Lower half of a camera case that hangs under a toy aircraft; 100,000 a year. All sizes are from the centre of the lens block, on the lens axis, where the case splits level.

The upper half's rim is 34 mm wide and runs from a bowed front, 4 mm ahead, to 18.2 mm aft. It has 2.9 mm bosses for two 1.4 mm screws, ending 1.1 mm below the axis, 9 mm to each side and 1.4 mm aft. Two 1.7 mm screws, 12.5 mm to each side and 12 mm aft, go up through everything into the aircraft's belly.

Carry the lens block, 8 mm wide, 4 mm long and 7 mm high, with a 7 mm barrel reaching 7.7 mm forward. Carry also a 30 x 12.5 mm video board, centred 10.4 mm aft, its underside 0.5 mm up; it gives off about 1 W.

Stay within 8 mm below the axis for grass. The battery bay begins 21 mm aft.

Heat, grass and four screws shape this half. Under the video board the floor has five slots of 8 x 1.6 mm, to let out its 1 W.

The floor lies 5.5 mm below the axis, with its edges drawn in. All four screw heads are sunk in wells from below. The two rear towers end 0.5 mm above the axis and carry the board; the long screws then clamp it there. The two front towers stop 1.1 mm below the axis, where the upper half's bosses meet them.

A pocket of 8.2 x 4.2 mm holds the lens block, with 0.1 mm of play on each side, at the height that puts the barrel on the split. Half of an oval bezel surrounds the barrel.

One tab on each side rises 1.2 mm into the upper half and lines up the rims sideways before the screws go in; fore and aft the screws themselves do it. The part is injection moulded in polypropylene, with walls of about 0.8 mm. Under the lens block, though, a solid floor would be 2 mm thick, and would sink there as it cools. This spot is cored from below, 8 x 3.5 mm and 1.2 mm deep, which leaves about 0.8 mm under the block. The core ends 1.5 mm ahead of the block's centre, as the floor's drawn-in edge is only 0.4 mm from its front corners; the bar ahead of it stays 1.35 mm thick, and may still sink a little.

CAD program (CadQuery, mm):

```python
"""Camera bottom. z is up and forward is -y; the centre of the lens block, from which the brief measures, lies at (0, -30, 54)."""

import math
import cadquery as cq

WALL = 0.9
DRAFT = 1.0
BELLY = 59
BIG_HOLE = 1.9
BIG_WELL = 3.6
SMALL_HOLE = 1.6
SMALL_WELL = 3.0
PLAY = 0.2                      # across a moulded locating fit
CAMERA_HALF, CAMERA_FRONT, CAMERA_CORNER, CAMERA_REAR, CAMERA_FLOOR = 17, -34, -29, -11.8, 48.5
LENS_Z, LENS_D, BEZEL, BEZEL_RING, BEZEL_Y = 54, 7, (13.5, 10.4), (9.2, 1), -38
CAMERA_SCREWS, CAMERA_SEAT = [(-12.5, -18), (12.5, -18)], 53.6
CASE_WALL, CASE_SCREWS, CASE_SEAT = 0.8, [(-9, -28.6), (9, -28.6)], 52
WIFI_Y = -19.6
SENSOR, SENSOR_Y = (8, 4, 7), -30


def tan(degrees):
    return math.tan(math.radians(degrees))


def pin(d, tip, root, draft=DRAFT):
    """An upright boss or core pin: d across at the height tip, widening toward root."""
    profile = [(0, tip), (d / 2, tip), (d / 2 + abs(root - tip) * tan(draft), root), (0, root)]
    return cq.Workplane("XZ").polyline(profile).close().revolve(360, (0, 0, 0), (0, 1, 0))


def rod(d, y0, y1, z):
    """A cylinder along y."""
    return cq.Workplane("XZ", origin=(0, y1, z)).circle(d / 2).extrude(y1 - y0)


def pad(x0, x1, y0, y1, tip, root, draft=DRAFT):
    """An upright rib or pocket with these sides at the height tip, widening toward root."""
    e = abs(root - tip) * tan(draft)
    return (
        cq.Workplane("XY", origin=((x0 + x1) / 2, (y0 + y1) / 2, root))
        .rect(x1 - x0 + 2 * e, y1 - y0 + 2 * e)
        .extrude(tip - root, taper=draft)
    )


def camera_form(levels):
    """The camera's case through (height, inset) levels: a box with a bowed front."""
    def outline(z, inset):
        x = CAMERA_HALF - inset
        plan = (
            cq.Workplane("XY", origin=(0, 0, z))
            .moveTo(-x, CAMERA_CORNER + inset / 2)
            .threePointArc((0, CAMERA_FRONT + inset), (x, CAMERA_CORNER + inset / 2))
            .lineTo(x, CAMERA_REAR - inset)
            .lineTo(-x, CAMERA_REAR - inset)
            .close()
            .val()
        )
        return plan.fillet2D(3.5 - inset, plan.Vertices())
    return cq.Workplane(obj=cq.Solid.makeLoft([outline(z, inset) for z, inset in levels], True))


def bezel_oval(inset, rear):
    """The oval boss round the lens, or what lies so far inside it."""
    return (
        cq.Workplane("XZ", origin=(0, rear, LENS_Z))
        .ellipse(BEZEL[0] / 2 - inset, BEZEL[1] / 2 - inset)
        .extrude(rear - BEZEL_Y - BEZEL_RING[1] - inset)
    )


def camera_half(outside, room):
    """The lower half of the case with its half of the lens bezel."""
    bezel = (
        bezel_oval(0, CAMERA_FRONT + 1.5)
        .edges("<Y").fillet(0.5)
        .union(rod(BEZEL_RING[0], BEZEL_Y, CAMERA_FRONT, LENS_Z))
        .edges("<Y").fillet(0.5)
        .cut(cq.Workplane("XY", origin=(0, 0, LENS_Z)).rect(100, 100).extrude(20))
    )
    return (
        camera_form(outside)
        .union(bezel)
        .cut(camera_form(room))
        .cut(bezel_oval(1, CAMERA_FRONT + 2.4))
        .cut(rod(LENS_D + PLAY, BEZEL_Y - 1, SENSOR_Y, LENS_Z))
    )


floor, (sx, sy, sz) = CAMERA_FLOOR + CASE_WALL, SENSOR
bottom = camera_half(
    [(CAMERA_FLOOR, 1.8), (CAMERA_FLOOR + 2, 0.15), (LENS_Z, 0)],
    [(floor, 2.2), (CAMERA_FLOOR + 2.3, CASE_WALL + 0.15), (LENS_Z + 1, CASE_WALL - 0.04)],
)

# pocket of the lens module
bottom = (
    bottom
    .union(pad(-sx / 2 - 0.8, sx / 2 + 0.8, SENSOR_Y - sy / 2 - 0.8, SENSOR_Y + sy / 2 + 0.8, LENS_Z - 1.5, floor - 0.3))
    .cut(pad(-sx / 2 - 0.1, sx / 2 + 0.1, SENSOR_Y - sy / 2 - 0.1, SENSOR_Y + sy / 2 + 0.1, LENS_Z - sz / 2, LENS_Z + 1))
    .cut(rod(LENS_D + PLAY, BEZEL_Y - 1, SENSOR_Y, LENS_Z))
)
# core under the pocket, against sinking; its front keeps clear of the floor's edge
bottom = bottom.cut(pad(-sx / 2, sx / 2, SENSOR_Y - 1.5, SENSOR_Y + sy / 2, LENS_Z - sz / 2 - CASE_WALL, CAMERA_FLOOR - 1))

# tabs that locate the top
x = CAMERA_HALF - CASE_WALL
section = [(x - 2.2, floor - 0.3), (x - 1.5, floor - 0.3), (x + 0.2, CAMERA_FLOOR + 2.3), (x + 0.3, LENS_Z - 0.3), (x - 0.15, LENS_Z - 0.3), (x - 0.3, LENS_Z + 1.2), (x - 1.3, LENS_Z + 1.2)]
for s in (1, -1):
    tab = (
        cq.Workplane("XZ", origin=(0, CAMERA_CORNER + 2, 0))
        .polyline([(s * v, z) for v, z in section])
        .close()
        .extrude(2, both=True)
        .intersect(pad(-CAMERA_HALF, CAMERA_HALF, CAMERA_CORNER + 1.6, CAMERA_CORNER + 2.4, LENS_Z + 1.2, floor - 0.3, 0.6))
    )
    bottom = bottom.union(tab)

for spots, seat, well, hole in ((CAMERA_SCREWS, CAMERA_SEAT, BIG_WELL, BIG_HOLE), (CASE_SCREWS, CASE_SEAT, SMALL_WELL, SMALL_HOLE)):
    for px, py in spots:
        bottom = (
            bottom
            .union(pin(well + 2 * CASE_WALL, seat + WALL, floor - 0.3).translate((px, py, 0)))
            .cut(pin(well, seat, CAMERA_FLOOR - 1).translate((px, py, 0)))
            .cut(pin(hole, BELLY, seat - 1, 0).translate((px, py, 0)))
        )

# vents
vents = (
    cq.Workplane("XY", origin=(0, WIFI_Y, CAMERA_FLOOR - 1))
    .rarray(3.6, 1, 5, 1)
    .slot2D(8, 1.6, 90)
    .extrude(floor + 0.5 - (CAMERA_FLOOR - 1))
)
bottom = bottom.cut(vents)

result = bottom
```
